An outdoor toy quadcopter needs a light cover over the wiring on its deck, which is about 75 mm long and 49 mm wide and slopes down 7 degrees toward the nose; 100,000 are needed a year. With the deck's middle as datum, y toward the nose and z up, three upright 2.4 mm posts pass through the cover at (0, 27.6) and (±10.4, -30.2), each with a level 3.6 mm shoulder under it, at z = 4.05 in front and 6.05 behind, and a 4.6 mm soft collar pushed down on top. Ahead of the middle, wire loops rise 8 mm above the deck within 11 mm of the centre line, 6.5 mm out to 14 mm and 5 mm out to 17 mm, and behind it 2 mm less; the board below gives off heat, and a hard landing brings 100 times gravity.

The cover carries only itself, so mass decides. I vacuum form it in PET to a wall of 0.45 mm, which gives about 2 g; a moulded shell of 1 mm would weigh about twice that. A raised spine, valleys and shoulders stiffen the thin sheet and clear the wire loops.

The posts stand upright while the deck slopes, so each collar gets a level seat, at least 5 mm across. The walls round the seats flare by 10 to 17 degrees, more than the 7 degree slope, so the sheet still lifts off its tool. The post holes are 3 mm, with 0.3 mm to spare all round. The rim ends 0.15 mm above the deck, so that the cover rests on the three shoulders and doesn't rattle on its edge.

Five slots, 1.5 mm wide and 5.8 to 13 mm long, let warm air out through about 68 mm². Slots and holes are all cut from one direction, with round ends that suit a small end mill.

The model, in CadQuery:

```python
"""Canopy, drawn square to the deck: the origin is the deck's middle, but z leans 7 degrees from upright toward the nose.
DECK sets it in place; DECK_Z and the heights in POSTS are upright, and count from a level 37.3 mm below the deck's middle."""

import math
import cadquery as cq

DECK_Z, DECK_SLOPE = 37.3, 7
DECK = cq.Location((0, 0, DECK_Z), (1, 0, 0), -DECK_SLOPE)
POSTS = [(0, 27.6, 41.8), (-10.4, -30.2, 43.8), (10.4, -30.2, 43.8)]  # x, y, height of the collar's seat
CANOPY_T, CANOPY_GAP = 0.45, 0.15  # it rests on the posts' shoulders; the trimmed rim clears the deck
CANOPY_ROWS = [
    (-39, 10.5, (10.1, 0.5), (9.4, 0.9), (8.5, 1.1), (7.2, 1.2), (5.7, 1.3), (4, 1.4), 1.4),
    (-37.4, 14.3, (13.9, 0.9), (13, 1.6), (11.6, 1.9), (9.4, 1.8), (7.3, 2.6), (5.2, 3.2), 3.3),
    (-35, 16.5, (16.2, 1.3), (15.4, 2.7), (13.5, 3.5), (10.2, 2.8), (7.8, 4), (5.8, 5), 5.2),
    (-31, 17.8, (17.6, 2.1), (17, 4.7), (15.1, 6.3), (10.7, 3.8), (8.1, 4.9), (6, 6), 6.3),
    (-26, 18.6, (18.4, 2.7), (17.8, 5.9), (15.7, 7.9), (11.3, 5), (8.7, 5.8), (6.4, 7), 7.3),
    (-20.5, 19.3, (19.1, 2.6), (18.4, 5.7), (16.1, 7.6), (12, 5.8), (9.5, 6.9), (6.8, 8), 8.3),
    (-15, 20.5, (19.9, 1.8), (18.5, 4), (16, 6), (12.6, 6.1), (10.2, 7.8), (7.2, 8.9), 9.3),
    (-9, 22.1, (20.8, 1.4), (18.8, 2.9), (16.3, 5.5), (12.9, 6.7), (10.7, 8.9), (7.5, 10), 10.4),
    (-2, 23.6, (22.2, 1.6), (19.8, 3.6), (17.2, 7.1), (13.3, 7.7), (11.1, 10), (7.8, 11.1), 11.4),
    (5, 24.3, (23, 1.8), (20.4, 4), (17.7, 8.3), (13.5, 8.5), (11.3, 10.8), (8, 11.8), 12.1),
    (12, 24.3, (23.1, 2), (20.4, 4.2), (17.5, 8.9), (13.4, 8.8), (11.1, 10.9), (7.8, 11.9), 12.2),
    (18.5, 23.7, (22.7, 2.2), (19.9, 4.1), (16.9, 8.6), (12.8, 8.4), (10.4, 10.3), (7.2, 11.3), 11.6),
    (24, 22.4, (21.8, 2.5), (19, 3.7), (15.5, 7.5), (11.6, 7.1), (9.2, 8.4), (6.2, 9.2), 9.5),
    (28.5, 20.4, (19.9, 2.6), (17.4, 3.1), (13.8, 5.2), (10.2, 4.9), (7.8, 5.8), (5.1, 6.5), 6.8),
    (32.2, 15, (14.5, 1.3), (12.8, 1.8), (10.3, 2.3), (7.8, 2.5), (5.8, 3.2), (3.7, 3.6), 3.8),
    (34.8, 7, (6.6, 0.5), (5.9, 0.9), (5, 1.1), (4, 1.2), (2.9, 1.3), (1.7, 1.4), 1.4)]
CANOPY_HOLE_D, CANOPY_SEAT_D = 3, 5
LOUVRE_PANEL = ((-21.5, 9, 8.8), (-9, 6.8, 11.2), (3, 4.6, 12.7))  # y, half width, height
LOUVRE_W = 1.5  # cut through as vents
LOUVRES = [(-17.7, 13), (-13.4, 11.2), (-9.1, 9.4), (-4.8, 7.6), (-0.5, 5.8)]  # y, length


def pin(x, y, z0, z1, d0, d1):
    """An upright round, d0 across at z0 and d1 at z1, in the canopy's own frame."""
    cone = cq.Solid.makeCone(d0 / 2, d1 / 2, z1 - z0, cq.Vector(x, y, z0), cq.Vector(0, 0, 1))
    return cone.moved(DECK ** -1)


def deck_height(y):
    return DECK_Z - y * math.tan(math.radians(DECK_SLOPE))


def blend(points, steps):
    """A smooth curve through points, as so many steps from each to the next."""
    pad = [points[0] * 2 - points[1], *points, points[-1] * 2 - points[-2]]
    return [b + ((c - a) * t + (a * 2 - b * 5 + c * 4 - d) * t * t + (b * 3 - a - c * 3 + d) * t ** 3) * 0.5
            for a, b, c, d in zip(pad, pad[1:], pad[2:], pad[3:]) for t in (k / steps for k in range(steps))] + [points[-1]]


def canopy_loft(wall):
    """The canopy's outside, or with a wall the face that lay on the tool; it runs on below the rim."""
    below, halves = -1.6, []
    for y, w, *points, crown in CANOPY_ROWS:
        halves.append([cq.Vector(w + 0.35, y, below), cq.Vector(w, y, 0), *(cq.Vector(x, y, h) for x, h in points), cq.Vector(0, y, crown)])
    tail, nose = [
        [cq.Vector(p.x * 0.93, p.y + way * 1.1, p.z - half[-1].z + below) for p in half]
        for half, way in ((halves[0], -1), (halves[-1], 1))]
    halves = [tail, *halves, nose]
    rows = [blend(half + [cq.Vector(-p.x, p.y, p.z) for p in reversed(half[:-1])], 2) for half in halves]
    skin = cq.Face.makeSplineApprox([blend(line, 2) for line in zip(*rows)], tol=0.05, minDeg=3, maxDeg=3)
    if wall:
        u0, u1, v0, v1 = skin._uvBounds()
        spots = [k / 90 for k in range(91)]
        middle, _ = skin.normalAt((u0 + u1) / 2, (v0 + v1) / 2)
        inward = -math.copysign(wall, middle.z)
        grid = []
        for u in spots:
            line = []
            for v in spots:
                normal, point = skin.normalAt(u0 + u * (u1 - u0), v0 + v * (v1 - v0))
                line.append(point + normal * inward)
            grid.append(line)
        skin = cq.Face.makeSplineApprox(grid, tol=0.03, minDeg=3, maxDeg=3)
    return cq.Solid.extrudeLinear(skin, cq.Vector(0, 0, -20))


def louvre_panel(wall):
    """The raised panel: sloping sides under an arched crown."""
    (y0, w0, h0), (y1, _, h1), (y2, w2, h2) = LOUVRE_PANEL
    sides = [
        cq.Wire.makePolygon(
            [cq.Vector(s * (w - wall + g), y + e * (g - wall), z)
             for s, w, y, e in ((-1, w0, y0, -1), (1, w0, y0, -1), (1, w2, y2, 1), (-1, w2, y2, 1))],
            close=True)
        for z, g in ((3, 1.8), (14, -0.6))]
    crown = [
        cq.Workplane("XZ", origin=(0, y, 0))
        .moveTo(-12, h - wall - 1.5)
        .threePointArc((0, h - wall), (12, h - wall - 1.5))
        .lineTo(12, 0)
        .lineTo(-12, 0)
        .close()
        .val()
        for y, h in ((y0 - 3, h0 - 0.6), (y1, h1), (y2 + 3, h2 + 0.3))]
    return cq.Workplane(obj=cq.Solid.makeLoft(sides, True)).intersect(cq.Workplane(obj=cq.Solid.makeLoft(crown)))


def canopy_body(wall):
    """The loft with the raised louvre panel and a level seat for each collar, down to the rim."""
    body = cq.Workplane(obj=canopy_loft(wall)).union(louvre_panel(wall))
    (x, y, seat), d = POSTS[0], CANOPY_SEAT_D - 1.7 * wall
    body = body.union(cq.Workplane(obj=pin(x, y, deck_height(y) - wall, seat - wall, d + 0.35 * (seat - deck_height(y)), d)))  # the nose falls away under the front collar
    for x, y, seat in POSTS:
        body = body.cut(cq.Workplane(obj=pin(x, y, seat - wall, seat + 4, CANOPY_SEAT_D + 0.4 + 1.7 * wall, CANOPY_SEAT_D + 2.8 + 1.7 * wall)))
    below_rim = cq.Workplane(origin=(0, 0, -30)).box(80, 100, 30 + CANOPY_GAP, centered=(True, True, False))
    return body.cut(below_rim)


def canopy_holes():
    """Where the posts pass, in the canopy's own plane."""
    return [(DECK ** -1 * cq.Location((x, y, seat - CANOPY_T / 2))).toTuple()[0] for x, y, seat in POSTS]


canopy = canopy_body(0).cut(canopy_body(CANOPY_T))
for y, length in LOUVRES:
    canopy = canopy.cut(cq.Workplane("XY").center(0, y).slot2D(length, LOUVRE_W).extrude(20))
canopy = canopy.cut(
    cq.Workplane("XY")
    .pushPoints([(p[0], p[1]) for p in canopy_holes()])
    .circle(CANOPY_HOLE_D / 2)
    .extrude(20)
)

result = canopy
```
